- Removable cover over the rear bay of a heated bench machine, which holds mains wiring and a hot-air duct.
- Datum: x from the centreline, z up from the bench.
- It lies on the rear lips of a metal housing, 652 mm wide outside and 596 mm high. The lips are 22 mm wide.
- M4 threads in the lips: x = ±313 at z = 160, 360 and 560; and (0, 583).
- Another panel ends below it at z = 128.
- An earth lead comes to a pressed-in M4 stud at (215, 300).
- The duct's insulation ends 54 mm in front of it.
- Warm air must leave near the top; no opening wider than 5 mm.
- No load but handling; 400 a year.

The panel only covers, so it can be thin. I use 1.52 mm aluminium 5052, 646 × 464 mm, cut flat with no folds. Seven screws round three edges hold it against the housing's lips.

It stays 3 mm inside the housing at the sides and top, so its edge doesn't stand out where people move the machine. The upper corners have an 8 mm radius. At the bottom it starts 1 mm above the next panel.

Sixteen upright slots, 50 × 4 mm, lie in a row centred at z = 530. Together they open about 3,100 mm² where warm air gathers, and each is narrower than the limit.

The sheet is metal and close to mains wiring, so it needs its own earth. A 4 mm hole takes the stud, which is masked when the panel is powder coated.

CAD program (OpenSCAD, mm):

```openscad
// Back panel, drawn flat: y is the height above the bench (the brief's z),
// and the face at z = 0 is the outer one.

$fn = 96;

THIN = 1.52;
M4_CLEAR = 4.5;
HALF = 326;
BASE_TOP = 128;
TOP = 596;
TOP_R = 8;
BACK_EARTH_AT = [215, 300];
SIDES = [-1, 1];
BACK_SCREWS = [
    for (s = SIDES, z = [160, 360, 560]) [s * (HALF - 13), z],
    [0, TOP - 13]
];

// The panel's sheet, with its two top corners rounded.
module outline() {
    hull() {
        translate([3 - HALF, BASE_TOP + 1])
            square([2 * (HALF - 3), TOP - 3 - TOP_R - (BASE_TOP + 1)]);
        for (s = SIDES)
            translate([s * (HALF - 3 - TOP_R), TOP - 3 - TOP_R])
                circle(r = TOP_R);
    }
}

// An upright slot, centred; length is overall.
module slot(length, width) {
    hull()
        for (s = SIDES)
            translate([0, s * (length - width) / 2])
                circle(d = width);
}

module holes(points, d) {
    for (at = points)
        translate(at)
            circle(d = d);
}

linear_extrude(height = THIN)
    difference() {
        outline();
        for (i = [0 : 15])
            translate([(i - 7.5) * 24, 530])
                slot(50, 4);
        holes(BACK_SCREWS, M4_CLEAR);
        holes([BACK_EARTH_AT], 4);
    }
```
